- Hinge pin for the finger and thumb joints of a prosthetic hand. 2,100 a year.
- The outer member is an aluminium fork with 3.00 mm reamed holes. Its outer faces are 12.4 to 12.46 mm apart, and each cheek is at least 1.4 mm thick.
- In the fingers both faces lie in recesses of 4.6 mm diameter, about 1 mm deep, and the pin must not stand out of them.
- The inner member has a 3.00 mm hole and swings up to 99° on the pin.
- Across the joint: up to 550 N, shared by both cheeks.
- The pin must come out for repair, from one side, with a small screwdriver, and must not squeeze the fork.
- Greased, with sweat and dust about.

A swinging joint in sweat needs a hard, rustproof surface, so the pin is turned in stainless 420, hardened and ground.

The shank is 2.97 mm, which leaves 0.03 mm to run. Under the head, a seat of 3.02 mm is 1.3 mm long and presses into one cheek. It keeps the pin in the fork and from turning there, also while a screw is driven into its head.

The head is 4.3 mm across and 0.6 mm high, so it sinks into the recess. At 12.5 mm the pin just reaches through the far cheek, and nothing there squeezes the fork.

An M2 thread in the head hollows the pin where the near cheek shears it: 275 N / 3.8 mm² = 72 MPa, which is low for this steel.

The thread is there to draw the pin out. The 0.02 mm of press puts about 200 MPa on the seat's 12 mm², as the pin is hollow there. At a friction of 0.1 it takes some 240 N to push the pin out, more than twice what a hand gives on a small screwdriver.

The far end has no screw: the head of an M2 pan screw is 1.6 mm high, and would stand 0.6 mm out of the recess. The press alone keeps the pin in, as nothing pulls along it.

For repair, a cap of 4.5 mm bore, with a 2.2 mm hole in its end, stands on the fork over the pin's head. An M2 screw through that hole draws the pin into the cap, from that side and with a small screwdriver: 240 N on an M2 thread ask for about 0.1 N m. The thread is 3 mm deep. The screw starts 1.5 mm deep in it, as it goes 1.3 mm deeper until the seat is free.

The model, in build123d:

```python
"""Pivot pin."""

from build123d import *

PRESS = 0.02  # the seat under the head is so much larger than its hole
RUN = 0.03  # play of a running pivot
PIVOT = 3  # finger and thumb pivots
PIVOT_GRIP, PIVOT_HEAD, PIVOT_HEAD_T, PIVOT_TAP, PIVOT_SEAT = 12.5, 4.3, 0.6, 3, 1.3


def tapped(place, d, pitch, depth, drilled):
    """A blind thread from place along its z, with the tap drill's hole and point."""
    core = (d - pitch) / 2
    add(spun([(0, 0), (d / 2, 0), (d / 2, depth), (core, depth), (core, drilled), (0, drilled + 0.6 * core)]).moved(place), mode=Mode.SUBTRACT)


def spun(profile):
    """A body of revolution about z from points (radius, z)."""
    return Solid.revolve(Face(Wire.make_polygon([(r, 0, z) for r, z in profile])), 360, Axis.Z)


head = PIVOT_HEAD_T

r, seat = (PIVOT - RUN) / 2, (PIVOT + PRESS) / 2
with BuildPart() as pin:
    add(spun([(0, head), (PIVOT_HEAD / 2 - 0.15, head), (PIVOT_HEAD / 2, head - 0.15), (PIVOT_HEAD / 2, 0), (seat, 0), (seat, -PIVOT_SEAT),
              (r, -PIVOT_SEAT - 0.1), (r, 0.15 - PIVOT_GRIP), (r - 0.1, -PIVOT_GRIP), (0, -PIVOT_GRIP)]))
    tapped(Pos(0, 0, head) * Rot(180, 0, 0), 2, 0.4, PIVOT_TAP, PIVOT_TAP + 1)  # a screw in it draws the pin out

result = pin.part
```
